- A control cabinet's switchgear sits on a steel plate, 1,200 x 480 x 4 mm. Six of these supports hold the plate off the cabinet's rear wall, a 2 mm steel sheet, and let it be unscrewed from the front.
- Measured from the plate's centre, they stand at -585, 210 and 585 mm across, each 225 mm above and below. The plate has 6.6 mm holes there for M6 screws.
- Screws for rails and drives stick out up to 4 mm behind the plate and must not touch the wall.
- The wall's outside must stay closed: no screw may come through it.
- Load: the fitted plate weighs an estimated 30 kg, so 30 x 9.81 / 6 = 49 N each. Allow three times that for jolts when the machine is moved by truck.
- Dry indoor air, 5 to 40 °C.
- 1,200 a year.

Tapped straight into the 2 mm wall, an M6 screw would hold by two turns and pierce the cabinet. A welded boss gives it a proper thread and sets the plate's distance at the same time. I saw it from 25 mm round bar of S235 and tap it M6 right through. Once it is welded on, the wall closes the far end of the hole.

- **12 mm high.** An M6 x 12 screw passes the 4 mm plate and has 8 mm of thread, with 4 mm left before it would meet the wall. The screws behind the plate stick out 4 mm at most, so they stay 8 mm clear of the wall.
- **25 mm diameter.** The seam round its foot is π x 25 = 79 mm long, which spreads the 150 N of a jolt over the thin sheet. The plate also gets a broad seat round each screw.

A plain ring needs no turning, only two saw cuts, a drilled hole and a thread.

The part in FreeCAD (millimetres):

```python
"""Gear plate boss."""

import FreeCAD as App
import Part
from FreeCAD import Vector

GEAR_BOSS_D = 25
GEAR_BOSS_H = 12
GEAR_PLATE_SCREW_D = 6

bore = GEAR_PLATE_SCREW_D
outside = GEAR_BOSS_D
height = GEAR_BOSS_H

ring = Part.makeCylinder(outside / 2, height)
ring = ring.cut(Part.makeCylinder(bore / 2, height))

result = ring
Part.show(result)
```
